The shaft drives a robot car's wheel at 200 rpm, with 80 N·mm at stall and 3 N of wheel load at z = 37.8, z being counted from the gearbox's inner face. Plain ABS bearings of 5.6 mm hold it at z = 0 to 7.4 and 17.6 to 19.4, a free gear turns on it from 7.5 to 14.15, and a 9-tooth, module 0.5 pinion (shifted +0.5) 11.25 mm away, spanning 13.75 to 17.4, drives it at 4:1. Both ends follow a spares standard, 5.4 mm round and 3.7 across flats: the wheel stops at z = 19.8 on 8 mm of flats, and a 2 mm sensor disc stops at z = -5; 100,000 a year.

Wheel load and torque are small, so shaft and gear can be one acetal moulding. A steel shaft would need a pressed or keyed gear. Acetal also runs in plain ABS bores.

The 4:1 stage takes 36 teeth, 3.05 mm wide, shifted inward to suit the pinion. Above them an 8 mm collar ends at z = 17.5 and takes side thrust against the case, away from the teeth.

The flats end in shoulders at 19.8 and -5, so wheel and disc stop at set places. The weakest section is at the wheel's shoulder: 3 × 18 = 54 N·mm on about 10 mm³ gives 5 MPa.

The shaft is 36.8 mm long. Tapered 1.9 mm holes core it from both ends, with 2 mm left solid in the middle; they thin the section so that it cools evenly. Slides form the ends, so journals and flats need no draft.

The model, in build123d:

```python
"""Output shaft."""

import math
from build123d import *

LEAD_IN = 0.3
UP = (Align.CENTER, Align.CENTER, Align.MIN)
DOWN = (Align.CENTER, Align.CENTER, Align.MAX)
CASE_T = 18.8
MODULE, PRESSURE, SHIFT, BACKLASH = 0.5, 20, 0.5, 0.1
PINION_TEETH = 8
SMALL_TEETH = 15
LARGE_TEETH = 30
LAST_TEETH = 9
OUTPUT_TEETH = 36
TOOTH = {PINION_TEETH: (0.9, 1.25), LAST_TEETH: (0.9, 1.4), SMALL_TEETH: (1, 1.35), LARGE_TEETH: (1.2, 1.25), OUTPUT_TEETH: (1.2, 1.15)}
OUTPUT_Z = (14.25, 17.3, 17.5)  # underside, top of the wheel, top of its thrust collar
SHAFT_D, SHAFT_FLAT, SHAFT_OUT, SHAFT_FLAT_L, SHAFT_CORE = 5.4, 3.7, 9, 8, 1.9  # TT wheel shaft
DISC_T = 2  # thickness of the sensor disc
DISC_Z = -7  # on the inner end of the output shaft, against the shoulder of its flats


def polar(radius, angle):
    return radius * math.cos(angle), radius * math.sin(angle)


def involute(angle):
    return math.tan(angle) - angle


def half_tooth(teeth, shift, radius):
    """Half the angle that a tooth takes up at this radius. The wheels, shifted inward, carry the backlash."""
    pressure, pitch = math.radians(PRESSURE), MODULE * teeth / 2
    thickness = MODULE * (math.pi / 2 + 2 * shift * math.tan(pressure)) - (BACKLASH if shift < 0 else 0)
    return thickness / (2 * pitch) + involute(pressure) - involute(math.acos(min(pitch * math.cos(pressure) / radius, 1)))


def gear_outline(teeth, shift, first=0):
    """Involute teeth, the first one at that angle from +X."""
    pitch = MODULE * teeth / 2
    tip, root = pitch + MODULE * (shift + TOOTH[teeth][0]), pitch + MODULE * (shift - TOOTH[teeth][1])
    start = max(pitch * math.cos(math.radians(PRESSURE)), root)
    flank = [(r, half_tooth(teeth, shift, r)) for r in (start, 0.6 * start + 0.4 * tip, tip)]
    with BuildSketch() as tooth:
        with BuildLine():
            arcs = [ThreePointArc(*[polar(r, side * a) for r, a in flank]) for side in (-1, 1)]
            Line(arcs[0] @ 1, arcs[1] @ 1)
            Polyline(arcs[0] @ 0, *[polar(root - 0.2, side * flank[0][1]) for side in (-1, 1)], arcs[1] @ 0)
        make_face()
    with BuildSketch() as outline:
        Circle(root)
        with PolarLocations(0, teeth, start_angle=first):
            add(tooth.sketch)
    return outline.sketch


low, middle, top = OUTPUT_Z
length = CASE_T + 2 * SHAFT_OUT
with BuildPart() as shaft:
    with Locations((0, 0, -SHAFT_OUT)):
        Cylinder(SHAFT_D / 2, length, align=UP)
    for shoulder, outward in ((DISC_Z + DISC_T, DOWN), (CASE_T + SHAFT_OUT - SHAFT_FLAT_L, UP)):  # the disc and the wheel stop where the flats end
        with Locations((0, 0, shoulder)), GridLocations(SHAFT_FLAT + 2, 0, 2, 1):
            Box(2, SHAFT_D, SHAFT_FLAT_L, align=outward, mode=Mode.SUBTRACT)
    ends = shaft.edges().group_by(Axis.Z)
    chamfer(ends[0] + ends[-1], LEAD_IN)
    extrude(Plane.XY.offset(low) * gear_outline(OUTPUT_TEETH, -SHIFT), middle - low)
    with Locations((0, 0, middle)):
        Cylinder(4, top - middle, align=UP)
    for end, way in ((-SHAFT_OUT, 1), (CASE_T + SHAFT_OUT, -1)):  # cored from both ends
        with Locations(Plane((0, 0, end), z_dir=(0, 0, way))):
            Cone(SHAFT_CORE / 2, SHAFT_CORE / 2 - 0.15, length / 2 - 1, align=UP, mode=Mode.SUBTRACT)

result = shaft.part
```
